Design an arm that carries one motor of a quadcopter; 4,000 are needed a year. Measure from the frame's centre, with x toward the motor axis at 110 mm. The motor sits on top with M3 screws on a 16 to 19 mm circle. Its clip, 6 mm across, stands 2 mm proud, and its M3 x 8 screws must enter it by 2 to 3 mm.

Two flat plates clamp the arm out to x = 31, with one M3 screw at (21.45, -2.25). Another M3 screw passes at (14.06, -1.48), and one at the centre. Mirror-image arms adjoin it along planes at -51° and +39° to x, and must keep it from swinging, even all four together. It must still pull straight out.

Thrust is 15 N; a hard landing puts 100 N up at the motor without lasting bend. With 36 g aboard it must ring above 100 Hz. Wires run along the top. Keep it light; the shop cuts no carbon or glass fibre.

Bending decides the section. At 5.5 mm thick, the motor screws enter by 2.5 mm. A channel open below, under a 0.8 mm skin, and smaller hollows at root and pad save about 8.5 g against a solid arm. The weakest section, 50 mm from the motor, sees 100 x 50 / 17.8 = 280 MPa. 7075-T6 yields at about 500; 6061-T6 would yield here. I estimate 125 Hz, to be tested.

The arm is turned 1° about the motor, which brings its centre line to about 0.7 mm from the clamp screw instead of 2.3. The root is a square corner with 0.02 mm taken off each flank. A rounded tooth on the longer flank locks into the next arm, and its 45° sides let the arm draw out. The clamp hole lies 0.05 mm outward, so the screw keeps the root home.

Four radial slots take the motor screws, and a 7 mm pocket clears the clip. It is milled from both sides of 6 mm plate, with 1 mm chamfers to spare the wires.

The model, in build123d:

```python
"""Left-hand arm."""

from build123d import *

ARM_T = 5.5
SKIN = 0.8  # left over every hollow; tumbling breaks all edges, which are drawn sharp
WHEELBASE = 220
ARM_ANGLE = 51  # from the nose to a motor
STACK_PITCH = 30.5  # standard 30.5 x 30.5 M3 flight stack
MINI_PITCH = 20  # standard 20 x 20 flight stack
THREAD_D = 3
CLAMP_HOLE = 3.1  # close M3 clearance, which locates the arms
MOUTH_CHAMFER = 0.3  # lead-in of the clamp screw's hole and of the root
MOTOR_R = WHEELBASE / 2
ARM_SKEW = 1  # of the arm's centre line to the diagonal
ARM_HALF = [(29, 0, 5.2), (12.5, 6.6, 20), (7.5, 10.1, 2), (0, 9.1, 25), (-7.6, 10.9, 2), (-15.5, 4.7, 17), (-113, 5.9, 0)]
ARM_CHAMFER = 1  # on both faces
MOTOR_SPAN = (16, 19)  # standard 16 to 19 mm M3 pattern of 22xx and 23xx motors
MOTOR_SLOT_W, MOTOR_SLOT_ANGLE = 3.1, 45
POCKET_D, POCKET_DEPTH = 7, 2.5  # clears the motor's shaft and clip
TIP_HOLE_HALF = [(16.3, 0, 2.4), (11.9, 4, 3.8), (6.9, 0, 2.1)]
CHANNEL_HALF = [(-4.4, 2.4, 2.2), (-7.5, 2.9, 3), (-10.8, 6.7, 2.2), (-15.2, 3.4, 9), (-50, 3.4, 50), (-85.5, 2.4, 2.2)]
ROOT_HOLLOW = [(-92, 3.5, 2.2), (-107, 3.5, 2.2), (-102, -3.5, 2.2), (-92, -3.5, 2.2)]
PAD_CROSS_L, PAD_CROSS_W = 14.6, 5.4  # between the heads of the standard M3 x 8 motor screws, which bear on the arm's full thickness
ROOT_PLAY = 0.04
TOOTH_X, TOOTH_H, TOOTH_R = 5.2, 2.2, 1.4  # its flanks lie at 45 degrees, so that either arm still draws out
ROOT_NOTCH_D = 3.5  # the four roots close round the centre screw, clear of its thread
ROOT_DRAW = (CLAMP_HOLE - THREAD_D) / 2  # the stack screw's hole lies this far outward, so that the screw keeps the root home


def left_and_right(half):
    """The whole outline from its left half."""
    return half + [(x, -y, r) for x, y, r in reversed(half) if y]


def square(pitch):
    """The holes of a board pattern, anticlockwise from the front left."""
    return [(i * pitch / 2, j * pitch / 2) for i, j in ((1, 1), (-1, 1), (-1, -1), (1, -1))]


def profile(corners):
    """A flat face with straight sides and rounded corners."""
    with BuildSketch() as sketch:
        with BuildLine():
            FilletPolyline([c[:2] for c in corners], radius=[c[2] for c in corners], close=True)
        make_face()
    return sketch.sketch


STACK = square(STACK_PITCH)
MINI_STACK = square(MINI_PITCH)
MOTOR_PLACE = Location((MOTOR_R, 0), ARM_SKEW)
FRAME_IN_ARM = Location((0, 0), -ARM_ANGLE)
ARM_HOLES = [tuple(place.position)[:2] for place in (Pos(ROOT_DRAW, 0) * FRAME_IN_ARM * Pos(STACK[0]), FRAME_IN_ARM * Pos(MINI_STACK[0]))]
ARM_HOLLOWS = [left_and_right(CHANNEL_HALF), ROOT_HOLLOW]
PAD_HOLLOW_DEPTH = ARM_T - POCKET_DEPTH - SKIN


def root_outline(tooth):
    """The quarter of the frame that the front left arm may fill. A negative tooth is a notch."""
    flank = ROOT_PLAY / 2
    key = [(TOOTH_X - TOOTH_H, flank, TOOTH_R), (TOOTH_X, flank - tooth, TOOTH_R), (TOOTH_X + TOOTH_H, flank, TOOTH_R)]
    return [(flank, flank, 0), *key, (WHEELBASE, flank, 0), (flank, WHEELBASE, 0)]


def pad_cross():
    """The hollow under a motor pad, about the motor axis."""
    with BuildSketch() as cross:
        SlotOverall(PAD_CROSS_L, PAD_CROSS_W)
        SlotOverall(PAD_CROSS_L, PAD_CROSS_W, rotation=90)
    return cross.sketch


tooth = TOOTH_H

with BuildPart() as root:
    with BuildSketch():
        with Locations(FRAME_IN_ARM):
            add(profile(root_outline(tooth)))
        Circle(ROOT_NOTCH_D / 2, mode=Mode.SUBTRACT)
    extrude(amount=ARM_T)
    chamfer(root.edges().filter_by(Plane.XY), MOUTH_CHAMFER)
with BuildPart() as arm:
    with BuildSketch():
        with Locations(MOTOR_PLACE):
            add(profile(left_and_right(ARM_HALF)))
    extrude(amount=ARM_T)
    chamfer(arm.edges().filter_by(Plane.XY), ARM_CHAMFER)
    add(root.part, mode=Mode.INTERSECT)
    with BuildSketch():
        with Locations(MOTOR_PLACE):
            add(profile(left_and_right(TIP_HOLE_HALF)))
            with PolarLocations(sum(MOTOR_SPAN) / 4, 4, MOTOR_SLOT_ANGLE):
                SlotCenterToCenter((MOTOR_SPAN[1] - MOTOR_SPAN[0]) / 2, MOTOR_SLOT_W)
    extrude(amount=ARM_T, mode=Mode.SUBTRACT)
    with Locations((MOTOR_R, 0, ARM_T)):
        Hole(POCKET_D / 2, POCKET_DEPTH)
    with BuildSketch():
        with Locations(MOTOR_PLACE):
            for hollow in ARM_HOLLOWS:
                add(profile(hollow))
    extrude(amount=ARM_T - SKIN, mode=Mode.SUBTRACT)
    extrude(MOTOR_PLACE * pad_cross(), amount=PAD_HOLLOW_DEPTH, mode=Mode.SUBTRACT)
    with Locations(ARM_HOLES):
        Hole(CLAMP_HOLE / 2)
    # The stack screw comes from below, where its hole has a lead-in
    with Locations(Location((*ARM_HOLES[0], 0), (180, 0, 0))):
        CounterSinkHole(CLAMP_HOLE / 2, CLAMP_HOLE / 2 + MOUTH_CHAMFER, counter_sink_angle=90)

result = arm.part
```
